Glazing for the rear door of a machine guard. People watch the mechanism through it, and it must stop a workpiece that comes loose.

- Door frame: slotted profile with a clear opening of 421 × 520 mm. Slots are 8.2 mm wide at the mouth and 9 mm deep.
- A rubber edge gasket for a 5 mm sheet goes round the pane and into the slots, 6 mm deep.
- Impact: 2 kg at 0.5 m/s.
- The room may warm or cool by 20 K; the pane must not jam in its frame or fall out of it.
- No cables pass through this one.
- One a year.

The impact is small, ½ × 2 × 0.5² = 0.25 J, but a guard must not splinter. Polycarbonate bends where acrylic or plain glass would break, and it stays clear.

The sheet is 5 mm thick, as the gasket asks. It measures 431 × 530 mm, so each edge stands 5 mm into its slot and ends inside the gasket. Polycarbonate grows by about 0.065 mm per metre and kelvin: over 530 mm and 20 K that is 0.7 mm, or 0.35 mm at each end. The gasket ends 3 mm above the slot's floor, so the pane can grow without pressing on the frame, and after shrinking it is still held by more than 4 mm.

There are no holes, and so no places for cracks to start. The plain rectangle is routed from sheet on a vacuum table, which needs no clamps on the faces that people look through.

The part in FreeCAD (millimetres):

```python
"""Back pane."""

import math
import FreeCAD as App
import Part
from FreeCAD import Vector

PROFILE = 30
GUARD_H = 650
GUARD_FRONT = -400  # where the guard's front stands; the rear pane's size does not depend on it
GUARD = [(-505, GUARD_FRONT + PROFILE), (-505, 397), (-175, 727), (-175, 1030), (312, 1030), (312, 510), (505, 317), (505, GUARD_FRONT + PROFILE)]  # inside corners
WEDGE_TURN, WEDGE_BACK = 45, 10
WEDGE_WIDE = WEDGE_BACK + PROFILE * math.tan(math.radians(WEDGE_TURN / 2))
SETBACK = [0, WEDGE_BACK, WEDGE_WIDE, 0, 0, WEDGE_WIDE, WEDGE_BACK, 0]
WALL_L = [math.dist(GUARD[k], GUARD[k + 1]) - SETBACK[k] - SETBACK[k + 1] for k in range(7)]
LEFT, LEFT_CORNER, LEFT_REAR, BACK, RIGHT_REAR, RIGHT_CORNER, RIGHT = range(7)
DOOR_GAP, DOOR_LIFT = 3, 5
DOOR_Z = (PROFILE + DOOR_LIFT, GUARD_H - PROFILE - DOOR_LIFT)
DOORS = {LEFT_CORNER: PROFILE + DOOR_GAP, BACK: DOOR_GAP, RIGHT: DOOR_GAP}  # where each door starts along its wall
PANE_T = 5
PANE_GRIP = 5


def door_width(wall):
    return WALL_L[wall] - DOORS[wall] - DOOR_GAP


def opening(wall):
    """Between which profiles a wall's pane stands: along, and up."""
    if wall in DOORS:
        return (DOORS[wall] + PROFILE, DOORS[wall] + door_width(wall) - PROFILE), (DOOR_Z[0] + PROFILE, DOOR_Z[1] - PROFILE)
    return (0, WALL_L[wall]), (PROFILE, GUARD_H - PROFILE)


def opening_size(wall, more=0):
    return [b - a + 2 * more for a, b in opening(wall)]


wall = BACK

wide, high = opening_size(wall, PANE_GRIP)
sheet = Part.makeBox(wide, high, PANE_T, Vector(-wide / 2, -high / 2, -PANE_T / 2))

result = sheet
Part.show(result)
```
